The wheel of a garden windmill slides onto a fixed plastic spindle, and something has to stop it from coming off the front. That stop is also the bright centre of the wheel.

Measured back from the spindle's front end:
- The spindle is 4.5 mm in diameter, with its end tapered by 0.5 mm a side over 3 mm.
- A groove 3.85 mm in diameter runs from 7.25 to 9.25 mm.
- With the wheel fully back, the front of its hub, a ring of 5 to 6.7 mm diameter, is at 10.2 mm. The wheel needs 1 to 1.5 mm of end play however hard the stop is pushed on.

It goes on by hand, holds 3.6 N when the wind blows from behind, and can be pulled off by hand unharmed. Outdoor use. 500,000 a year.

A snap fit needs no tool, and polypropylene bends well enough for one. It must be a UV-stabilised grade, as plain PP turns brittle in the sun and the fingers would snap. The cap is an injection-moulded dome, 10.5 mm high, with a 14 mm flange.

End play comes from the depth of the bore. The spindle meets a flat floor 9 mm in, so the cap's rear face stops 1.2 mm short of the hub and can't act as a brake.

Three fingers inside the dome, 8 mm long and 1.1 mm thick, carry hooks 0.35 mm high. The 1 mm space around them lets them spread. They are curved in section, so their inner corners lie 0.97 mm from the bending axis, where a flat strip's face would lie 0.55 mm from it. The hooks curve more tightly than the spindle and ride over it on their corners, so each finger must move out 0.45 mm, not just 0.35 mm. Bent that far over 6.8 mm, the fingers strain by about 3 × 0.97 × 0.45 / 6.8² = 2.8%, which PP takes. The hooks close to 3.8 mm, so they press lightly on the floor of the groove.

Their backs slope at 45°. A square hook would hold harder but would be torn or crushed as the cap strips off its mould core. The slope also lets the buyer pull the cap off.

The model, in OpenSCAD:

```openscad
/* Cap. A dome over three hooked fingers. The spindle bottoms between them, which leaves the rotor its end play.
z = 0 is the cap's rear face and z runs forward, so the spindle's front end is at z = 9. */

$fn = 96;
eps = 0.01;

DRAFT = 0.6;
LEAD = 0.3;  // lead-in chamfers
SLOT = 1;
SPINDLE_D = 4.5;
CAP_FLANGE_D = 14;
CAP_FLANGE_T = 1.2;
CAP_EDGE_R = 0.6;
CAP_D = 11;
CAP_NOSE_D = 10.5;
CAP_DOME_R = 3;
CAP_H = 10.5;
CAP_SOCKET = 9;
FINGERS = 3;
FINGER_L = 8;  // inside the dome
FINGER_T = 1.1;
HOOK_D = 3.8;  // they snap into the spindle's groove and press on its floor
HOOK_AT = 1.2;
HOOK_LAND = 0.3;
HOOK_BACK = 0.35;  // a 45 degree ramp behind each hook, so that it strips off the core pin unharmed
SLOPE = tan(DRAFT);

bore = SPINDLE_D / 2;
crest = HOOK_D / 2;
root = bore + FINGER_T;
lean = SLOPE * FINGER_L;

// right half of the outline; flange and dome run on below z = 0 so that the rear edge stays sharp
module profile() {
    intersection() {
        square(CAP_FLANGE_D);
        offset(r = -CAP_EDGE_R) offset(delta = CAP_EDGE_R) {
            offset(r = CAP_EDGE_R) offset(delta = -CAP_EDGE_R)
                square([CAP_FLANGE_D, 2 * CAP_FLANGE_T], center = true);
            offset(r = CAP_DOME_R) offset(delta = -CAP_DOME_R)
                polygon([[-CAP_D / 2, -CAP_DOME_R], [CAP_D / 2, -CAP_DOME_R], [CAP_D / 2, CAP_FLANGE_T],
                         [CAP_NOSE_D / 2, CAP_H], [-CAP_NOSE_D / 2, CAP_H], [-CAP_D / 2, CAP_FLANGE_T]]);
        }
    }
}

module slot() {
    translate([bore - 0.75 * SLOT, 0, 0])
        rotate([90, 0, 90])
            linear_extrude(FINGER_T + 1.5 * SLOT)
                polygon([[-SLOT / 2 - lean, -eps], [SLOT / 2 + lean, -eps], [SLOT / 2 + lean, 0],
                         [SLOT / 2, FINGER_L], [-SLOT / 2, FINGER_L], [-SLOT / 2 - lean, 0]]);
}

difference() {
    rotate_extrude() profile();

    // bore and hooks
    rotate_extrude()
        polygon([[0, -eps], [bore + LEAD / 2, -eps], [bore + LEAD / 2, 0], [crest, HOOK_AT - HOOK_LAND],
                 [crest, HOOK_AT], [bore, HOOK_AT + HOOK_BACK], [bore, CAP_SOCKET], [0, CAP_SOCKET]]);

    // room for the fingers to spread
    rotate_extrude()
        polygon([[root - lean, -eps], [root + SLOT + lean, -eps], [root + SLOT + lean, 0],
                 [root + SLOT, FINGER_L], [root, FINGER_L], [root - lean, 0]]);

    // slots between the fingers
    for (i = [0 : FINGERS - 1])
        rotate([0, 0, i * 360 / FINGERS]) slot();
}
```
